In a robot's forearm drive, a motor beside the axis turns a hollow reducer shaft through one pair of spur gears. Yours is the gear on the hollow shaft.

Take the shaft's end face as datum.
- The shaft is 42 mm outside with a 28 mm bore. Four M3 threads, 8 mm deep, lie in its end on a 35 mm circle.
- A 25 mm tube with cables runs through the bore and must not be touched.
- The motor pinion has module 1, 44 teeth and a 20° pressure angle, 49.5 mm away. Its teeth lie from 4 mm behind the datum to 6 mm ahead of it.
- The housing bore is 61 mm, and its floor is 11 mm ahead of the datum.

Torque peaks at 1.7 N m, and speed at 2,400 rpm. Greased and closed in. 150 a year.

Centres of 49.5 mm at module 1 need 99 teeth in all, so this gear has 55. Its tips measure 57 mm and clear the housing by 2 mm all round.

Load hardly matters: 1.7 N m at a 27.5 mm radius is 62 N on a 10 mm face. Wear at 2,400 rpm does, so the blank is turned from 16MnCr5, hobbed and case-hardened.

A 42 mm recess, 4 mm deep, fits over the shaft and centres the gear, so the screws need not. It leaves about 5 mm of steel under the tooth roots. The remaining 6 mm is clamped by four M3 screws. Their heads end 9 mm ahead of the shaft's face, 2 mm short of the housing floor. The 28 mm bore carries on the shaft's own, clear of the cable tube.

CAD program (build123d, mm):

```python
"""J4 gear. z = 0 is the mouth of its recess; the shaft's end face, the datum, lies at z = 4, and +z points ahead to the housing floor."""

import math
from typing import NamedTuple
from build123d import *

BACKLASH = 0.05


class StrainWave(NamedTuple):
    """The reducer, in its own frame: the case seats on z = 0, the input lies on the +z side."""
    shell: tuple  # diameter, from, to
    pcd: float
    screw: int
    hub: float
    out: float
    cup: float
    floor: float
    shaft: float
    shaft_end: float
    bore: float
    ratio: int
    bearing: tuple = ()  # of an input shaft: one in the case, one in the output
    recess: tuple = ()  # in the output's face


SW_J4 = StrainWave(((110, -18, 0), (90, 0, 6)), 100, 4, 86, 26, 62, 13, 42, 18, 28, 80)
J4_SEAT = 143
GEAR_X = (119, 129)
J4_M = 1
J4_TEETH = (44, 55)
J4_OUT_PCD = 60
CLEARANCE = {3: 3.4, 4: 4.5, 5: 5.5, 6: 6.6, 8: 9, 10: 11, 16: 18}
COUNTERBORE = {3: 6, 4: 8, 5: 10, 6: 11, 8: 14, 10: 18, 16: 34}
PITCH = {3: 0.5, 4: 0.7, 5: 0.8, 6: 1, 8: 1.25, 10: 1.5, 12: 1.75, 16: 2}
TAP_DRILL = {3: 2.5, 4: 3.3, 5: 4.2, 6: 5, 8: 6.8, 10: 8.5, 12: 10.2, 16: 14}
LEAD_IN = 0.5
CUT = Mode.SUBTRACT
WAYS = {"+X": (1, 0, 0), "-X": (-1, 0, 0), "+Y": (0, 1, 0), "-Y": (0, -1, 0), "+Z": (0, 0, 1), "-Z": (0, 0, -1)}


def facing(way, origin=(0, 0, 0)):
    """The plane at origin whose normal points that way."""
    return Plane(origin, (0, 1, 0) if "X" in way else (1, 0, 0), WAYS[way])


def polar(r, angle, centre=(0, 0)):
    return centre[0] + r * math.cos(math.radians(angle)), centre[1] + r * math.sin(math.radians(angle))


def circle_of(count, pcd, start=0.0, centre=(0, 0)):
    return [polar(pcd / 2, start + 360 * k / count, centre) for k in range(count)]


def outline(points):
    """A face through corners (x, y) or (x, y, radius)."""
    with BuildSketch() as s:
        turn = sum(a[0] * b[1] - a[1] * b[0] for a, b in zip(points, [*points[1:], points[0]]))
        Polygon(*[p[:2] for p in points][::1 if turn > 0 else -1], align=None)
        for p in points:
            if len(p) > 2 and p[2]:
                fillet(s.vertices().sort_by_distance((p[0], p[1], 0))[0], p[2])
    return s.sketch.face()


def prism(shape, z0, z1, at=Plane.XY, mode=Mode.ADD):
    """Extrudes a face, or a list of corners, from z0 to z1 along the plane's normal."""
    face = outline(shape) if isinstance(shape, list) else shape
    return extrude(at.offset(z0) * face, z1 - z0, dir=at.z_dir, mode=mode)


def turned(profile, at=Plane.XY, mode=Mode.ADD):
    """Revolves corners (radius, height) about the plane's normal."""
    return revolve(Plane(at.origin, at.x_dir, -at.y_dir) * outline(profile), Axis(at.origin, at.z_dir), mode=mode)


def disc(d, z0, z1, at=Plane.XY, mode=Mode.ADD, bore=0, spots=((0, 0),)):
    with BuildSketch() as s:
        with Locations(*spots):
            Circle(d / 2)
            if bore:
                Circle(bore / 2, mode=CUT)
    return prism(s.sketch, z0, z1, at, mode)


def seat(d, mouth, floor, at=Plane.XY):
    """Bores a seat with a lead-in."""
    way = math.copysign(LEAD_IN, floor - mouth)
    turned([(0, mouth), (d / 2 + LEAD_IN, mouth), (d / 2, mouth + way), (d / 2, floor), (0, floor)], at, CUT)


def gear_face(module, teeth):
    """Involute teeth of 20 degrees, the first on +x."""
    pitch, slope = module * teeth / 2, math.radians(20)
    base, root, tip = pitch * math.cos(slope), pitch - 1.25 * module, pitch + module
    involute = lambda r: math.tan(math.acos(base / r)) - math.acos(base / r)
    radii = [max(base, root) + (tip - max(base, root)) * (k / 4) ** 1.5 for k in range(5)]
    half = [math.degrees((math.pi / 2 - BACKLASH) / teeth + involute(pitch) - involute(r)) for r in radii]
    step = 360 / teeth
    with BuildLine() as tooth:
        for side in (-1, 1):
            Spline([polar(r, side * h) for r, h in zip(radii, half)])
            if base > root:
                Line(polar(root, side * half[0]), polar(base, side * half[0]))
        ThreePointArc(polar(tip, -half[-1]), (tip, 0), polar(tip, half[-1]))
        ThreePointArc(polar(root, half[0]), polar(root, step / 2), polar(root, step - half[0]))
    return Face(Wire([edge.rotate(Axis.Z, k * step) for k in range(teeth) for edge in tooth.edges()]))


class Holes(NamedTuple):
    """Like holes in the face that looks along way at level; spots are their two other coordinates."""
    way: str
    level: float
    spots: list
    d: float
    depth: float
    kind: str = "drill"
    blind: bool = False
    sunk: tuple = (0, 0)

    def points(self, down=0.0):
        k = "XYZ".index(self.way[1])
        return [Vector(*p[:k], self.level, *p[k:]) - Vector(WAYS[self.way]) * down for p in self.spots]

    def seats(self, at=Location(), lift=0.0):
        """Where the screws' heads bear."""
        return [at * facing(self.way, p).location for p in self.points(self.sunk[1] - lift)]

    def pilot(self):
        """Diameter and full depth of the drilled hole."""
        if self.kind == "tap":
            return TAP_DRILL[self.d], self.depth + 3 * PITCH[self.d] * self.blind
        return (round(self.d) - (0.2 if self.d <= 13 else 0.5), self.depth + self.blind) if self.kind == "ream" else (self.d, self.depth)

    def threads(self):
        return [{"male": False, "d": self.d, "pitch": PITCH[self.d], "from": tuple(a), "to": tuple(b)} for a, b in zip(self.points(), self.points(self.depth))]


def tapped(way, level, spots, size, depth, blind=True):
    return Holes(way, level, spots, size, depth, "tap", blind)


def cleared(way, level, spots, size, depth, sunk=0.0):
    return Holes(way, level, spots, CLEARANCE[size], depth, sunk=(COUNTERBORE[size], sunk) if sunk else (0, 0))


def drill(table, at=Location()):
    """Cuts each row of a hole table."""
    for h in table.values():
        core, deep = h.pilot()
        profile = [(0, 0), (h.sunk[0] / 2, 0), (h.sunk[0] / 2, -h.sunk[1]), (h.d / 2, -h.sunk[1])] if h.sunk[1] else [(0, 0), (h.d / 2, 0)]
        profile.append((h.d / 2, -h.depth))
        profile += [(core / 2, -h.depth), (core / 2, -deep), (0, -deep - core / 2 * math.tan(math.radians(20)))] if h.blind else [(0, -h.depth)]
        tool = turned(profile, mode=Mode.PRIVATE)
        with Locations(*[at * facing(h.way, p).location for p in h.points()]):
            add(tool, mode=CUT)


SW_J4_HOLES = {"case": cleared("-Z", SW_J4.shell[0][1], circle_of(12, SW_J4.pcd, 15), SW_J4.screw, -SW_J4.shell[0][1]),
               "output": tapped("-Z", -SW_J4.out, circle_of(8, J4_OUT_PCD), 6, SW_J4.floor, False),
               "input": tapped("+Z", SW_J4.shaft_end, circle_of(4, (SW_J4.shaft + SW_J4.bore) / 2, 45), 3, 8)}
GEAR_W, GEAR_RECESS = GEAR_X[1] - GEAR_X[0], GEAR_X[1] - J4_SEAT + SW_J4.shaft_end
J4_GEAR_HOLES = {"screw": cleared("+Z", GEAR_W, SW_J4_HOLES["input"].spots, 3, GEAR_W - GEAR_RECESS)}

with BuildPart() as p:
    prism(gear_face(J4_M, J4_TEETH[1]), 0, GEAR_W)
    disc(SW_J4.bore, 0, GEAR_W, mode=CUT)
    seat(SW_J4.shaft, 0, GEAR_RECESS)
    drill(J4_GEAR_HOLES)

result = p.part
```
